Coolant leaves each cylinder head through a port in its side and enters a cast aluminium manifold. This piece seals that joint.

- From the port's centre: the head's opening is 31 mm round; the manifold's is 23 mm wide and 30 mm high.
- Two M8 bolts, 28 mm to the left and right, pull the faces to a gap of 1.5 mm.
- The manifold's flange is 76 × 50 mm with corners of 16 mm radius.
- Exhaust flanges begin 38.5 mm to each side when cold. On the two outer heads, the hot exhaust manifold's growth brings one of them to about 37 mm. Their rounded corners lie lower than the port's centre and keep 2 mm off the water manifold's flange when cold, and about 0.5 mm there when hot.
- Water-glycol coolant at up to about 110 °C and 0.5 bar; oil may run down from above.
- 180 pieces a year, three to an engine.

The exhaust flanges almost touch this joint, and oil can reach it from above. FKM stands oil and about 200 °C; EPDM would suit the coolant but swells in oil. Whether the edges stay below 200 °C beside the exhaust flanges has to be tested. The grade has to be one approved for glycol coolant.

A flat shape cut from sheet is all the joint needs. The sheet is 2 mm thick, so a 1.5 mm gap squeezes it by a quarter. That takes up small errors in the two machined faces.

The plain choice is the outline of the manifold's flange, 76 × 50 mm, with a 31 mm opening to match the head's port.

That shape is too large once it is squeezed. Rubber keeps its volume: about 2700 mm² made 0.5 mm thinner pushes the outer edge and the opening's edge out by nearly 3 mm on average. Such a gasket touches a hot exhaust flange on the outer heads, and can reach both flanges on the middle head, about 2 mm away. At top and bottom the rubber is only 9.5 mm wide and spreads by about 1.6 mm to each side, so it stands just over 1 mm into the manifold's opening.

So the opening is 34 mm, and the outline is a lozenge: 46 mm round at the port, joined by straight tangents to 16 mm round at each bolt. Its ring of 6 mm spreads by about 1 mm to each side, which keeps it out of the flow. Toward the bolts the rubber is wider and can spread by up to 3 mm, but there the manifold's opening is only 23 mm wide. The gasket starts 7 mm from the nearest hot flange, and 6.5 mm of rubber remains between each 9 mm bolt hole and the water.

The model is in OpenSCAD:

```openscad
// Water gasket, in its place on the head. The origin is on the head's underside, midway between its two cylinders;
// the port's centre is at y = 150, z = 101.48, and y points out of the head's side.

$fn = 96;

T15 = 1.52;
GASKET_SHEET = 2;  // a rubber gasket as it is cut
GASKET = 1.5;      // the gap that its bolts squeeze it to
CLEAR_8 = 9;       // clearance hole

STROKE = 150;
ROD_LENGTH = 280;
CROWN = 100;
DECK = STROKE / 2 + ROD_LENGTH + CROWN;
HEAD_FAR = 150;
WATER_PORT_Z = 558;
WATER_BOLTS = [for (s = [-1, 1]) [s * 28, 0]];

module discs(diameter, centres = [[0, 0]]) {
    for (p = centres)
        translate(p)
            circle(d = diameter);
}

// A rubber gasket at its free thickness, about the middle of the gap that begins at start.
module flat_gasket(start) {
    translate([0, start + GASKET / 2, 0])
        rotate([90, 0, 0])
            linear_extrude(height = GASKET_SHEET, center = true)
                children();
}

// A lozenge round the port and its bolts, smaller than the manifold's flange, as the rubber spreads when squeezed.
module water_lozenge() {
    hull() {
        discs(46);
        discs(16, WATER_BOLTS);
    }
}

translate([0, 0, WATER_PORT_Z - DECK - T15])
    flat_gasket(HEAD_FAR)
        difference() {
            water_lozenge();
            discs(34);  // wider than the head's port of 31, for the same reason
            discs(CLEAR_8, WATER_BOLTS);
        }
```
